Inside a robot's head, one piece must carry the cap, the canopy below and several units, about 3 kg in all, and stay firm when the stop button is slapped. Datum: the level the units stand on, z = 0; x = 0 is the middle; y to the rear.

- Side plates: inner faces at x = ±80, M4 screws from outside at y = ±60, z = −13.
- Cap: four bosses end at (±45, −114, 12.6) and (±45, 106.5, 5.8). All point 30° forward of vertical, the way the cap comes off. Tapping screws of 3.5 mm enter from below.
- Canopy: M4 screws from below at (±56, −30) and (±56, 80).
- Stop button's bracket: M4 from above at (±36, 62); the button's 14 mm body hangs through at (0, 62).
- Camera: M16 stem at (0, −12), 3 mm peg at (0, −29).
- Microphone lead: passes at (24, −12).
- Circuit board: M3 spacers at (±62, −79) and (±62, −57); its leads pass down at (0, −68).

2,000 a year.

Nearly everything stands on one level, so the tray is a flat panel with folded edges: 2 mm DC01 steel, laser-cut, folded and zinc-plated. The laser places all the holes in one setting.

The sides fold down to meet the side plates at x = ±80. These flanges are 150 mm long, and they stiffen the panel against a slap on the button.

The cap's bosses need seats square to its 30° pull. At the rear, one tab simply bends up by 30°. At the front the seats lie higher, so a riser climbs at 60° and a second bend of 90° lays its tab parallel to the rear one. Each tab is 120 mm wide and has two 4 mm holes.

M4 and M3 clinch nuts take all the machine screws, because there is no room for a spanner once the head is closed.

The camera's stem has a 16.3 mm hole and its peg a 3.2 mm one, which stops it turning. The button's body passes a 24 mm hole, and the microphone lead a 12 mm one. The circuit board's leads pass a slot of 50 × 26 mm between its spacers.

The model, in FreeCAD:

```python
"""Crown tray. Here z = 0 is the panel's underside; the level the units stand on is z = 2."""

import math
import FreeCAD as App
import Part
from FreeCAD import Vector

SIDES = (1, -1)
CAP_PULL = 30
STOP_Y, MARKER_Y = 62, -12
BUTTON_SCREWS = [(side * 36, STOP_Y) for side in SIDES]
SHEET_T = 2
BEND_R = 2
PROFILE = (20, 40)
UPRIGHT_X = 70
TRAY_X, TRAY_Y, TRAY_TOP, TRAY_SCREWS_Y, TRAY_SCREW_DROP = UPRIGHT_X + PROFILE[0] / 2, (-88, 96), 1228, (-60, 60), 13
TAB_L, TAB_HOLE = 20, (45, 11)
CANOPY_SCREWS = [(56, -30), (56, 80)]
PANEL_HOLE_D = 16
HEAD_BOARD_AT = (0, -68, TRAY_TOP)
HEAD_BOARD_HOLES = [(62, -11), (62, 11)]
MARKER_PEG_Y, MARKER_PEG_D = -17, 3
MIC_PORT_X = 24
CLINCH = {3: (4.2, 6.3, 1.5), 4: (5.4, 7.9, 2)}  # self-clinching nuts: hole, body and height
M3_NUT_HOLE, M4_NUT_HOLE = CLINCH[3][0], CLINCH[4][0]


def both(points):
    """Points and their mirror images in x."""
    return [(side * p[0], *p[1:]) for p in points for side in SIDES]


def slot(length, width, x, y):
    """A cutter for a slot along x, centred on (x, y)."""
    r, c, z = width / 2, (length - width) / 2, -1
    a, b = Vector(x - c, y - r, z), Vector(x + c, y - r, z)
    d, e = Vector(x + c, y + r, z), Vector(x - c, y + r, z)
    wire = Part.Wire([
        Part.LineSegment(a, b).toShape(),
        Part.Arc(b, Vector(x + c + r, y, z), d).toShape(),
        Part.LineSegment(d, e).toShape(),
        Part.Arc(e, Vector(x - c - r, y, z), a).toShape(),
    ])
    return Part.Face(wire).extrude(Vector(0, 0, SHEET_T + 2))


def pierced(shape, *holes):
    """A flat sheet less round holes, given as (diameter, centres)."""
    return shape.cut([Part.makeCylinder(d / 2, SHEET_T + 2, Vector(x, y, -1)) for d, centres in holes for x, y in centres])


def leaf(width, length, radius=4):
    """A flat flange from y = 0, with its far corners rounded."""
    sheet = Part.makeBox(width, length, SHEET_T, Vector(-width / 2, 0, 0))
    if radius:
        corners = [e for e in sheet.Edges if e.BoundBox.ZLength > SHEET_T / 2 and e.CenterOfMass.y > length / 2]
        sheet = sheet.makeFillet(radius, corners)
    return sheet


def folded(sheet, at, heading, width, angle):
    """A flange with its bend. It starts at `at` on its parent, runs toward `heading` (0 is +y) and folds up by `angle`."""
    hinge = Vector(0, 0, SHEET_T + BEND_R if angle > 0 else -BEND_R)
    section = Part.Face(Part.makePolygon([
        Vector(-width / 2, 0, 0),
        Vector(-width / 2, 0, SHEET_T),
        Vector(width / 2, 0, SHEET_T),
        Vector(width / 2, 0, 0),
        Vector(-width / 2, 0, 0),
    ]))
    bend = section.revolve(hinge, Vector(math.copysign(1, angle), 0, 0), abs(angle))
    fold = App.Placement(Vector(0, 0, 0), App.Rotation(Vector(1, 0, 0), angle), hinge)
    root = App.Placement(Vector(at[0], at[1], 0), App.Rotation(Vector(0, 0, 1), heading))
    return bend.fuse(sheet.transformed(fold.toMatrix())).transformed(root.toMatrix())


half, (front, rear) = TRAY_X - SHEET_T - BEND_R, TRAY_Y
drop, length = TRAY_SCREW_DROP - SHEET_T - BEND_R, 2 * TRAY_SCREWS_Y[1] + 30

tab = pierced(leaf(120, TAB_L), (4, both([TAB_HOLE])))

top = Part.makeBox(2 * half, rear - front, SHEET_T, Vector(-half, front, 0))
top = top.makeFillet(4, [e for e in top.Edges if e.BoundBox.ZLength > SHEET_T / 2])
top = top.cut(slot(50, 26, 0, HEAD_BOARD_AT[1]))
top = pierced(
    top,
    (PANEL_HOLE_D + 0.3, [(0, MARKER_Y)]),
    (24, [(0, STOP_Y)]),
    (12, [(MIC_PORT_X, MARKER_Y)]),
    (MARKER_PEG_D + 0.2, [(0, MARKER_Y + MARKER_PEG_Y)]),
    (M4_NUT_HOLE, both(CANOPY_SCREWS) + BUTTON_SCREWS),
    (M3_NUT_HOLE, [(x, HEAD_BOARD_AT[1] + y) for x, y in both(HEAD_BOARD_HOLES)]),
)

front_leaf = leaf(120, 18, 0).fuse(folded(tab, (0, 18), 0, 120, -90))
side_leaf = pierced(leaf(length, drop + 7), (M4_NUT_HOLE, [(y, drop) for y in TRAY_SCREWS_Y]))

flanges = [
    folded(front_leaf, (0, front), 180, 120, 90 - CAP_PULL),
    folded(tab, (0, rear), 0, 120, CAP_PULL),
    *(folded(side_leaf, (side * half, 0), -90 * side, length, -90) for side in SIDES),
]

result = top.multiFuse(flanges).removeSplitter()
Part.show(result)
```
